A robot's force sensor has a flange, 6 mm thick, that moves by a few hundredths of a millimetre in use and must be caught after 0.1 mm in either direction, before a hard knock bends the sensor for good. At four places the flange has a 5.6 mm hole over a fixed lug with an M3 thread, and the lug's face, the datum, lies 0.1 mm below the flange and catches it on the way down. This part stands on the lug and catches the flange on the way up, with up to 800 N; it must never touch the hole's side, and its share of the gap's error may be ±0.012 mm. That makes 4,000 a year.

The upper gap has to come from one length that can be turned accurately, not from how far a screw is tightened. So this is a headed bush, clamped hard onto the lug by an M3 screw through its 3.2 mm bore. Its shank is 6 + 0.1 + 0.1 = 6.2 mm long, which leaves the flange 0.1 mm below the head. That length is held to ±0.012 mm, with shank and head turned together.

The shank is 5 mm thick and, when centred, 0.3 mm clear of the hole all round. The screw's play in the bore can take 0.1 mm of that, which leaves 0.2 mm. The head, 8 mm across, overlaps the flange by 1.2 mm. At 2 mm thick it is sheared with 800 / (π × 5 × 2) = 25 MPa, which is low for steel. Bending sets its thickness: a knock tilts the flange, which then lifts the head at one side of its rim, 1.5 mm out from the shank. Borne by half the shank's circumference, that gives 6 × 800 × 1.5 / (π × 2.5 × 2²) = 229 MPa. Cold-drawn 303 yields at about 400 MPa, but annealed 303 can yield at about 200 MPa, so the bush is turned from cold-drawn bar. A head 1.2 mm thick would be bent with 637 MPa: it would stay bent and the gap would grow. A 12 mm screw still has 3.8 mm of thread in the lug. Its head stands 0.8 mm higher than it would on the thinner one, so the designer of the sensor's wiring is asked to lay the gauge leads, which pass over one of the four screws, 0.8 mm higher too.

Stainless 303 turns cleanly to such a tolerance and only needs passivating. An even plated layer would shift the foot and the underside of the head alike and leave the length as it is, but plating builds up on edges and thins in corners, and that difference would eat into the ±0.012 mm.

The model, in OpenSCAD:

```openscad
// Stop bush. Its shank is longer than the flange is thick by the two gaps.

$fn = 96;

STOP_GAP = 0.1;
STOP_BUSH = 5;
STOP_HEAD = [8, 2];  // diameter, thickness; a tilted flange bends it, so the bar is cold-drawn
SENSOR_FLANGE = 6;

head = STOP_HEAD[0];
thick = STOP_HEAD[1];
shank = SENSOR_FLANGE + 2 * STOP_GAP;
bore = 3.2;
shank_chamfer = 0.1;
head_chamfer = 0.2;

rotate_extrude()
    polygon([
        [bore / 2, 0],
        [STOP_BUSH / 2 - shank_chamfer, 0],
        [STOP_BUSH / 2, shank_chamfer],
        [STOP_BUSH / 2, shank],
        [head / 2, shank],
        [head / 2, shank + thick - head_chamfer],
        [head / 2 - head_chamfer, shank + thick],
        [bore / 2, shank + thick]
    ]);
```
